Five contact sleeves of a 400 V, 16 A socket need backing and insulating from each other, 100,000 sockets a year, under an 850 °C glow wire test. The datum is the rear face of a 2 mm ledge with a 42 mm hole and a 4 mm wide key at 12 o'clock: the sleeves' shoulders lie there, 72° apart on a 26.5 mm circle, with barrels 10 mm across and 14 long (earth, at 6 o'clock, 12 and 24), flatted 1 mm deep toward their M3.5 × 10 mm cross screws (head 6 × 2.4 mm, 3.5 mm from the end, 5 mm driver from about 12 o'clock). A 3.5 × 13 mm screw pulls this part toward a front insert's boss ending 25 mm ahead of the datum, clamping the ledge; the insert's tubes, 10.8 mm across (earth 12.8), reach back to the datum round the sleeves; plug forces reach 150 N, wires enter from behind, and the four live screws must not fall out.

Heat, stiffness and thin walls point to glass-filled, flame-retardant PA6, moulded in a straight pull. A spigot 1.7 mm high centres the part in the 2 mm ledge without bottoming. The long middle boss ends 0.15 mm short of the front insert's boss, so the screw's force goes into the ledge.

Each barrel sits in a D-shaped pocket with 0.25 mm of room, so it can follow its pin but not turn. The pocket floors are 1.75 mm thick and take about 30 N each if the plug's thrust is shared evenly.

Beside each live pocket a walled bay encloses the screw's head. The live bays have 1.1 mm walls ending in lips 5.5 mm apart, less than the 6 mm head. The gap runs down to the bay's floor, so the free walls can spring over their full height. In the two slanted bays the inner wall is fused to the next pocket's wall and stays stiff. There the outer wall alone must give 0.62 mm, as draft narrows the gap to 5.38 mm at the head: for a cantilever 9.3 mm long, 1.5 × 1.1 × 0.62 / 9.3² = 1.2% strain, which this PA6 stands for a single push. A 5.3 mm slot lets in both wire and driver. Earth's bay is left open, short of the central screw.

CAD program (FreeCAD, mm):

```python
"""Rear carrier. The origin lies 40.5 mm ahead of the datum, on the socket's axis; z runs toward the plug, y to 12 o'clock."""

from math import cos, radians, sin, tan

import FreeCAD as App
import Part
from FreeCAD import Vector


class Pole:
    def __init__(self, pin, terminal_l):
        self.pin = pin
        self.terminal_l = terminal_l


DRAFT, WALL, PLAY = 0.6, 2.5, 0.2
CLEAR_D = 3.9
BORE_DEPTH = 38.5
LEDGE_T, LEDGE_D, INDEX_W = 2, 42, 4
CONTACT_R = 13.25
PHASE_PIN = 5
EARTH_PIN = 7
EARTH, NEUTRAL, PHASE = Pole(EARTH_PIN, 24), Pole(PHASE_PIN, 14), Pole(PHASE_PIN, 14)
SCREW_AIMS = (90, 66, 90, 90, 114)  # every terminal screw faces about 12 o'clock, for the driver
SHOULDER_Z, FLOAT = -BORE_DEPTH - LEDGE_T, 0.25
TERMINAL_WALL = 2.5
FLAT = 1.5
TUBE_WALL = 2.9
WIRE_OFF = 1.3
CHEESE_H = 2.4
SCREW_FROM_END = 3.5
EARTH_HEAD_OUT = 8.4
CARRIER_BACK = SHOULDER_Z - 1.6
BAY_W, BAY_L, BAY_WALL, BAY_FLOOR, DRIVER_SLOT = 6.6, 10.5, 1.1, SHOULDER_Z - 1.2, 5.3  # a bay round each screw's head
LIP_GAP, LIP_L, LIP_LAND, LIP_LEAD, LIP_ROOT_R = 5.5, 1.3, 0.3, 35, 1  # the bay's lips spring over the head and keep it captive
TIE_Z, TIE_HEAD_Z, NIP = -15.5, -17.5, 0.15  # the central screw draws the carriers onto the ledge before their bosses meet
PLACES = [
    App.Placement(
        Vector(CONTACT_R * cos(radians(72 * i - 90)), CONTACT_R * sin(radians(72 * i - 90)), 0),
        App.Rotation(Vector(0, 0, 1), aim),
    )
    for i, aim in enumerate(SCREW_AIMS)
]
POLES = list(zip(PLACES, (EARTH, NEUTRAL, PHASE, PHASE, PHASE)))
FAR = 170


def post(radius, start, end, draft=DRAFT):
    """A round post or core pin along z that narrows from start to end."""
    tip = radius - abs(end - start) * tan(radians(draft))
    return Part.makeCone(radius, tip, abs(end - start), Vector(0, 0, start), Vector(0, 0, end - start))


def outline(width, length, z, at, radius):
    """A rectangle round a point at height z, with rounded corners if it has a radius."""
    x, y = at
    a, b = width / 2 - radius, length / 2 - radius
    corners = [Vector(x + a, y + b, z), Vector(x - a, y + b, z), Vector(x - a, y - b, z), Vector(x + a, y - b, z)]
    if not radius:
        return Part.makePolygon(corners + corners[:1])
    arcs = [Part.makeCircle(radius, c, Vector(0, 0, 1), 90 * i, 90 * i + 90) for i, c in enumerate(corners)]
    edges = []
    for arc, following in zip(arcs, arcs[1:] + arcs[:1]):
        edges += [arc, Part.LineSegment(arc.Vertexes[-1].Point, following.Vertexes[0].Point).toShape()]
    return Part.Wire(edges)


def pad(width, length, start, end, at=(0, 0), radius=0, draft=DRAFT):
    """A rib, block or pocket along z that narrows from start to end."""
    inset = abs(end - start) * tan(radians(draft))
    base = outline(width, length, start, at, radius)
    tip = outline(width - 2 * inset, length - 2 * inset, end, at, radius - inset if radius else 0)
    return Part.makeLoft([base, tip], True, True)


def terminal_pocket(pole):
    """Its flat turns the sleeve's tapped hole to the screw's bay."""
    floor, r = SHOULDER_Z - pole.terminal_l - FLOAT, pole.pin / 2 + FLOAT
    sleeve = post(r + TERMINAL_WALL, floor, SHOULDER_Z, -DRAFT)
    return sleeve.common(pad(20, 20, floor, SHOULDER_Z, (r + FLAT - 10, 0), draft=-DRAFT))


def terminal_screw_seat(pole):
    """Under the head of the screw. Terminals are sold open: a live pole's head lies against the lips of its bay."""
    out = EARTH_HEAD_OUT if pole == EARTH else BAY_L
    return Vector(pole.pin / 2 + FLAT + out - CHEESE_H, 0, SHOULDER_Z - pole.terminal_l + SCREW_FROM_END)


def bay_mouth(pole, end):
    """The gap between a bay's lips, with their lead-in. It reaches the floor, so that the free walls bend over their whole height."""
    flare = (LIP_L - LIP_LAND) * tan(radians(LIP_LEAD))
    top = BAY_FLOOR - 0.1
    gaps = []
    for out, width in ((-LIP_L, LIP_GAP), (LIP_LAND, LIP_GAP), (LIP_L, LIP_GAP + 2 * flare)):
        x = pole.pin / 2 + FLAT + BAY_L + out
        # Centre of the round at the root of the lip
        y = width / 2 - (top - end) * tan(radians(DRAFT)) - LIP_ROOT_R * tan(radians((90 - DRAFT) / 2))
        z = top - LIP_ROOT_R
        right = [
            Vector(x, y + LIP_ROOT_R * cos(radians(a)), z + LIP_ROOT_R * sin(radians(a)))
            for a in (DRAFT, (90 + DRAFT) / 2, 90)
        ]
        left = [Vector(p.x, -p.y, p.z) for p in reversed(right)]
        right_foot, left_foot = Vector(x, width / 2, end), Vector(x, -width / 2, end)
        curves = [
            Part.LineSegment(right_foot, right[0]),
            Part.Arc(*right),
            Part.LineSegment(right[2], left[0]),
            Part.Arc(*left),
            Part.LineSegment(left[2], left_foot),
            Part.LineSegment(left_foot, right_foot),
        ]
        gaps.append(Part.Wire([curve.toShape() for curve in curves]))
    return Part.makeLoft(gaps, True, True)


front = -BORE_DEPTH - 0.3
poles = [(place.toMatrix(), pole, pole.pin / 2, SHOULDER_Z - pole.terminal_l - 2) for place, pole in POLES]

carrier = post(LEDGE_D / 2 - 0.1, SHOULDER_Z, front, 8)
carrier = carrier.cut(pad(INDEX_W + 0.9, 5, front, SHOULDER_Z, (0, LEDGE_D / 2), draft=10))
carrier = carrier.fuse(post(LEDGE_D / 2 + WALL, SHOULDER_Z, CARRIER_BACK))
carrier = carrier.fuse(post(5.4, front, TIE_Z - NIP)).removeSplitter()
for place, _, r, end in poles:
    length = r + FLAT + BAY_L + LIP_L
    sleeve = post(r + TERMINAL_WALL + 1.6, CARRIER_BACK, end)
    bay = pad(length, BAY_W + 2 * BAY_WALL, SHOULDER_Z, end, (length / 2, 0), 2)
    for shape in (sleeve, bay):
        carrier = carrier.fuse(shape.transformed(place))
    carrier = carrier.removeSplitter()

carrier = carrier.cut(post(3.4, TIE_HEAD_Z, -FAR, -0.5))
carrier = carrier.cut(post(CLEAR_D / 2, TIE_HEAD_Z, TIE_Z))
# Earth's bay ends open, short of the central screw
carrier = carrier.cut(pad(BAY_W + 2 * BAY_WALL + PLAY, 6, CARRIER_BACK, -FAR, (0, 1), draft=-DRAFT))
for place, pole, r, end in poles:
    # One slot lets in the wire from behind and the driver from above
    slot_z = terminal_screw_seat(pole).z + 3.2
    pockets = [
        post(r + TUBE_WALL + 0.1, SHOULDER_Z - 0.3, front, -10),
        terminal_pocket(pole),
        pad(BAY_L - 1.5, BAY_W, end, BAY_FLOOR, (r + FLAT + (BAY_L + 1.5) / 2, 0), 0.3),
        pad(r + 18, DRIVER_SLOT, end, slot_z, ((r + 18) / 2 - WIRE_OFF - 2.4, 0), 0.6),
    ]
    if pole != EARTH:
        pockets.append(bay_mouth(pole, end))
    for pocket in pockets:
        carrier = carrier.cut(pocket.transformed(place))

result = carrier.removeSplitter()
Part.show(result)
```
